This is the lid of a half-rack pump controller, taken off for service about every five years. Datum: x from the case's centre line, y back from the front face, in mm.

- Close the case over x ±100, y 2.6 to 498.5, resting on flanges.
- M3 threads in those flanges: x ±94.4 at y 143.5 and 357.5; x ±74 at y 8.2; x -58 and -12.5 at y 354.4; x -78, -48.5 and 49 at y 491.7.
- The rear plate's tab fills the corner beyond x 65.3, y 457.3. Its top is 1.21 above the flanges; lie flush with it.
- Leave an opening of 40 x 20 at (-21, 472). A separate 64 x 28 plate closes it from below.
- Let warm air out between x 17 and 86, from y 352 to 489. No vent wider than 2.5. The flange with the threads at y 354.4 lies against the lid over x ±66, y 348 to 360.
- Join the case's earth. Dry room air. 1,500 a year.

A flat sheet is enough, because the flanges below stiffen its edges. I punch it from 1.21 mm DC01 steel, level with the corner tab, and zinc-plate it so that it conducts to the flanges. The thickness also just takes an undercut M3 head, 1.2 mm high, so all eleven screws sit flush in 5.5 mm countersinks.

The corner is cut out at x 65 and y 457, which leaves a 0.3 mm seam round the tab.

For the air I use slots 2 x 20 mm, under the 2.5 mm limit. At 3.5 mm pitch the webs are 1.5 mm, wider than the sheet is thick, so they survive punching. Three columns hold 39, 39 and 29 slots, about 42 cm² in all. The first two slots of the inner and middle columns lie over the flange at y 348 to 360 and pass no air, which leaves about 40 cm² open. These four are punched for nothing and should go: both columns should start at y 361, with 37 slots each. The outer column is shorter because the corner cut-out begins 4 mm behind its last slot.

The model, in build123d:

```python
"""Cover."""

from build123d import *

T = 1.21
SCREW_EDGE = 5.6
M3 = 3
M4 = 4
COUNTERSINKS = {M3: (5.5, 3.9), M4: (7, 5.3)}
FOOT_H = 12
PLATE_T = 2.28
FILM = 0.28
SIDE, CASE_H, REAR = 100, 110, 498.5
TOP = FOOT_H + CASE_H
FRONT = FILM + PLATE_T
LID = TOP - T
BACK = REAR - T  # the rear plate laps under its neighbours without joggles
CORNER_X, CORNER_Y = 65, 457
HATCH_AT = (-21, 472)
HATCH = (40, 20)
SLOT_W = 2
SLOT_PITCH = 3.5
SLOT_L = 20
COVER_VENTS = [((28.5, 354), 39), ((51.5, 354), 39), ((74.5, 354), 29)]
BULKHEAD_Y = 360
UP = (0, 0, 1)
RIGHT = (1, 0, 0)
CUT = Mode.SUBTRACT


def seat(x, y, z, way):
    """A place whose z points this way; on an upright face its y points up."""
    return Plane((x, y, z), RIGHT if way[2] else Vector(UP).cross(Vector(way)), way).location


def on_top(points):
    return [seat(x, y, TOP, UP) for x, y in points]


COVER = Pos(0, 0, LID)
SIDE_ROW, REAR_ROW, FRONT_ROW, FAN_ROW = SIDE - SCREW_EDGE, BACK - SCREW_EDGE, FRONT + SCREW_EDGE, BULKHEAD_Y - SCREW_EDGE
COVER_SCREWS_Y = (143.5, 357.5)
COVER_WALL = on_top((-SIDE_ROW, y) for y in COVER_SCREWS_Y)
COVER_CHASSIS = on_top((SIDE_ROW, y) for y in COVER_SCREWS_Y)
COVER_FRAME = on_top((x, FRONT_ROW) for x in (-74, 74))
COVER_BULKHEAD = on_top((x, FAN_ROW) for x in (-58, -12.5))
COVER_RETURN, COVER_SERIAL, COVER_REAR = (on_top([(x, REAR_ROW)]) for x in (-78, -48.5, 49))
COVER_SCREWS = COVER_WALL + COVER_CHASSIS + COVER_FRAME + COVER_BULKHEAD + COVER_RETURN + COVER_SERIAL + COVER_REAR


def span(size):
    return size if isinstance(size, tuple) else (-size / 2, size / 2)


def block(x, y, z, mode=Mode.ADD):
    """A box; each size is a pair of limits, or a width about the origin."""
    limits = [span(size) for size in (x, y, z)]
    with Locations(tuple(sum(ends) / 2 for ends in limits)):
        Box(*(abs(b - a) for a, b in limits), mode=mode)


def window(size, points):
    with Locations(*points):
        block(*size, (-PLATE_T, PLATE_T), CUT)


def local(place, seats):
    return [place.inverse() * one for one in seats]


def slot_centres(rows, along):
    return [(u + k * SLOT_PITCH * along[0], v + k * SLOT_PITCH * along[1]) for (u, v), count in rows for k in range(count)]


def vents(rows, length, along=(0, 1), plane=Plane.XY):
    with BuildSketch(plane) as slots:
        with Locations(*slot_centres(rows, along)):
            SlotOverall(length, SLOT_W, rotation=90 * along[0])
    extrude(slots.sketch, T, mode=CUT)


def countersinks(seats, d=M3):
    head, hole = COUNTERSINKS[d]
    with Locations(*seats):
        CounterSinkHole(hole / 2, head / 2, T, 90)


with BuildPart() as cover:
    block(2 * SIDE, (FRONT, REAR), (0, T))
    block((CORNER_X, SIDE), (CORNER_Y, REAR), (0, T), CUT)
    window(HATCH, [HATCH_AT])
    countersinks(local(COVER, COVER_SCREWS))
    vents(COVER_VENTS, SLOT_L)

result = cover.part
```
